We need the stud that screws a crank handle into either end of a reel's gear shaft and clamps the handle there. Heights are from the arm's seat, positive towards the reel.

- Arm, aluminium (160 MPa yield): 6.5 mm bore to -4.5, chamfered 0.2 mm there, then an open pocket 9.9 x 8.1 mm, corners R1.6. The arm must not turn on the stud or fall off it.
- Collar: 6.5 mm bore, 0.5 to 7; turns freely off the reel. A ring of 0.5 mm wire, 5.8 mm inside, sits on its face at 7 to keep it on.
- Sleeve: 6.9 mm bore to 18, then 6.3 mm to 19.7, where it meets the gear shaft.
- Shaft holes from 19.7. Right: 6.2 mm plain for 4.5 mm, then M5 x 0.8 right-hand to 13 mm deep. Left: M6 x 0.5 left-hand for 4.5 mm, then 5.2 mm plain to 13 mm.

Clamp 3.7 kN, torque 4.5 N m, salt water, 30,000 a year.

One stud carries both threads: an M5 tip for the right hole and an M6 left-hand step for the left. The step ends 4 mm into the shaft and the tip 11.8 mm, so neither bottoms.

The M5 section sees 3700 / 14.2 = 261 MPa in tension plus torsion. I use stainless 316, headed from hard-drawn wire and never annealed, with 600 MPa proof stress. The head needs about 1.8 wire diameters of stock, which heading can gather. The tip thread is rolled, and the left-hand thread is cut into a 5.3 mm run-out groove.

The head is 9.5 mm round with flats 8 mm apart, which key it in the pocket. It bears on 28 mm², or 132 MPa on the arm.

The seat is ground to 6.51 mm for a 0.01 mm press, with an undercut below the head for the wheel. Beyond it the shank is 6.45 mm, so the collar turns. A groove 5.8 mm across and 0.9 mm wide holds the wire ring with 0.4 mm of play, which keeps the clamp load off it.

CAD program (FreeCAD, mm):

```python
"""Stud."""

import FreeCAD as App
import Part
from FreeCAD import Vector

PRESS, SLIP = 0.01, 0.05            # interference and play on a diameter
TIP_D, TIP_PITCH, TIP_L = 5, 0.8, 7.8       # M5 x 0.8, right-hand
STEP_D = 6
STEP_L = 7
STUD_TOP, TIP_EDGE, STEP_EDGE = 31.5, 0.6, 0.6
RELIEF_D, RELIEF_W, RELIEF_Z = 5.3, 1, 17.5     # round run-out of the left-hand thread
BORE_D = 6.5                        # reamed in arm and collar
HEAD_D, HEAD_H, HEAD_EDGE = 9.5, 5.6, 0.6
HEAD_Z, HEAD_FLATS = -4.5, 8        # the head is clamped on the arm, and its flats key it there
UNDERCUT_D, UNDERCUT_W = 6.2, 0.9   # run-out of the ground seat under the head
DIMPLE_D, DIMPLE_X, DIMPLE_Z, DIMPLE_DEPTH = 1.4, -1, -8.9, 0.2
GROOVE_D, GROOVE_W = 5.8, 0.9
WEB_Z = 7
LEAD = 0.2                          # lead-in of fitted ends and bores
STEP_TOP = STUD_TOP - TIP_L
STEP_FOOT = STEP_TOP - STEP_L
SEAT_R, SHANK_R = (BORE_D + PRESS) / 2, (BORE_D - SLIP) / 2
TIP_NECK_R = (TIP_D - 0.65 * TIP_PITCH) / 2     # the rolled thread runs out on its blank
STUD_SIDE = [(TIP_D / 2 - TIP_EDGE, STUD_TOP), (TIP_D / 2, STUD_TOP - TIP_EDGE), (TIP_D / 2, STEP_TOP + TIP_PITCH),
             (TIP_NECK_R, STEP_TOP + TIP_PITCH - LEAD), (TIP_NECK_R, STEP_TOP), (STEP_D / 2, STEP_TOP - STEP_EDGE),
             (STEP_D / 2, STEP_FOOT), (SHANK_R, STEP_FOOT - STEP_EDGE), (SHANK_R, 0), (SEAT_R, -LEAD), (SEAT_R, HEAD_Z)]


def turned(outline):
    """An outline of (radius, z) revolved about z, closed to the axis."""
    ends = [(0, outline[-1][1]), (0, outline[0][1])]
    points = [Vector(r, 0, z) for r, z in outline + ends]
    face = Part.Face(Part.makePolygon(points + points[:1]))
    return face.revolve(Vector(0, 0, 0), Vector(0, 0, 1), 360)


def ring(bore, outside, thickness, z):
    base = Vector(0, 0, z)
    return Part.makeCylinder(outside / 2, thickness, base).cut(Part.makeCylinder(bore / 2, thickness, base))


head = Part.makeCylinder(HEAD_D / 2, HEAD_H, Vector(0, 0, HEAD_Z - HEAD_H))
head = head.makeFillet(HEAD_EDGE, [min(head.Edges, key=lambda edge: edge.CenterOfMass.z)])
head = head.rotated(Vector(0, 0, 0), Vector(0, 0, 1), 90)   # the seam goes away with a flat
head = head.common(
    Part.makeBox(2 * HEAD_D, HEAD_FLATS, STUD_TOP, Vector(-HEAD_D, -HEAD_FLATS / 2, -STUD_TOP / 2))
)

relief = Part.makeTorus((RELIEF_D + RELIEF_W) / 2, RELIEF_W / 2, Vector(0, 0, RELIEF_Z))

dimple = Part.makeCylinder(
    DIMPLE_D / 2, DIMPLE_DEPTH, Vector(DIMPLE_X, -HEAD_FLATS / 2, DIMPLE_Z), Vector(0, 1, 0)
)

result = (
    head
    .fuse(turned(STUD_SIDE))
    .cut(relief)
    .cut(ring(GROOVE_D, HEAD_D, GROOVE_W, WEB_Z))
    .cut(ring(UNDERCUT_D, HEAD_D, UNDERCUT_W, HEAD_Z))
    .cut(dimple)
    .removeSplitter()
)
Part.show(result)
```
